At the lowest point of a spraying drone's tank, this cap closes the outlet, passes the liquid on to the pump hose, and comes off by hand to clean the strainer and drain the sump. Measured down from the tank's floor, it screws on a stub with an M36 x 1.5 thread from 6 to 13 mm, under a 42 mm flange that ends at 3 mm; the stub's end, 33.8 mm across and at 15.6 mm, must squeeze the strainer's rubber rim, 35 mm across and 3 thick, by a fifth. A hose elbow with a G1/4 stud 7 mm long screws in from below and may start no lower than 30 mm, the liquid is crop chemical at 0.03 bar, and 1,000 caps are needed a year.

Pressure pushes on the cap with less than 3 N, so sealing and threads decide its form. Two threads on one axis suit a lathe: at 1,000 a year I turn the cap from HDPE bar, which stands the chemicals and needs no mould.

It is a cup 42 mm across, like the stub's flange, and 22 mm high. The floor inside lies at 18 mm, which leaves the rubber 2.4 mm, the fifth that it must give. The rim ends at 4 mm, 1 mm short of the flange, so the cap always tightens on the rubber and never on the flange.

Below the M36 thread the bore is 34.4 mm. The 35 mm rubber is held there by its edge, and the strainer comes away with the cap. The wall round the thread is 3 mm between the grip grooves. The floor is 8 mm thick, because the elbow's 7 mm stud needs its whole thread in it. The cap ends at 26 mm.

A smooth round of HDPE has no grip at all, and wet gloves slip on it when the squeezed rubber holds the cap. So twelve grooves, 4 mm wide and 1.2 mm deep, are milled along its side from end to end. They are deeper than the 1 mm chamfer at the foot, so they run out through it, and they leave 1.8 mm of wall round the thread.

The model, in FreeCAD:

```python
"""Outlet cap. z = 0 is the underside of the tank's floor and +z points up, so depths below the floor are negative."""

import FreeCAD as App
import Part
from FreeCAD import Vector


def spun(profile):
    """A profile of (radius, distance along the axis), turned all round."""
    points = [Vector(r, 0, along) for r, along in profile]
    face = Part.Face(Part.makePolygon(points + points[:1]))
    return face.revolve(Vector(0, 0, 0), Vector(0, 0, 1), 360)


PORT_D = 13.16
BUNG_D = 42
BUNG_H = 26
PORT_L = 8
OUTLET_THREAD = 36
OUTLET_PITCH = 1.5
OUTLET_CAP_RIM = -4
OUTLET_CORE, OUTLET_CAP_THREAD = OUTLET_THREAD - 1.08 * OUTLET_PITCH, -14.5
GRIPS, GRIP_W, GRIP_DEPTH = 12, 4, 1.2  # grooves for wet gloves

floor = PORT_L - BUNG_H
cap = spun([(PORT_D / 2, -BUNG_H), (BUNG_D / 2 - 1, -BUNG_H), (BUNG_D / 2, 1 - BUNG_H), (BUNG_D / 2, OUTLET_CAP_RIM), (OUTLET_THREAD / 2, OUTLET_CAP_RIM), (OUTLET_THREAD / 2, OUTLET_CAP_THREAD),
            (OUTLET_CORE / 2, OUTLET_CAP_THREAD), (OUTLET_CORE / 2, floor), (PORT_D / 2, floor)])
groove = Part.makeBox(2 * GRIP_DEPTH, GRIP_W, 3 * BUNG_H, Vector(BUNG_D / 2 - GRIP_DEPTH, -GRIP_W / 2, -1.5 * BUNG_H))  # milled from end to end
cap = cap.cut([groove.rotated(Vector(0, 0, 0), Vector(0, 0, 1), i * 360 / GRIPS) for i in range(GRIPS)])

result = cap
Part.show(result)
```
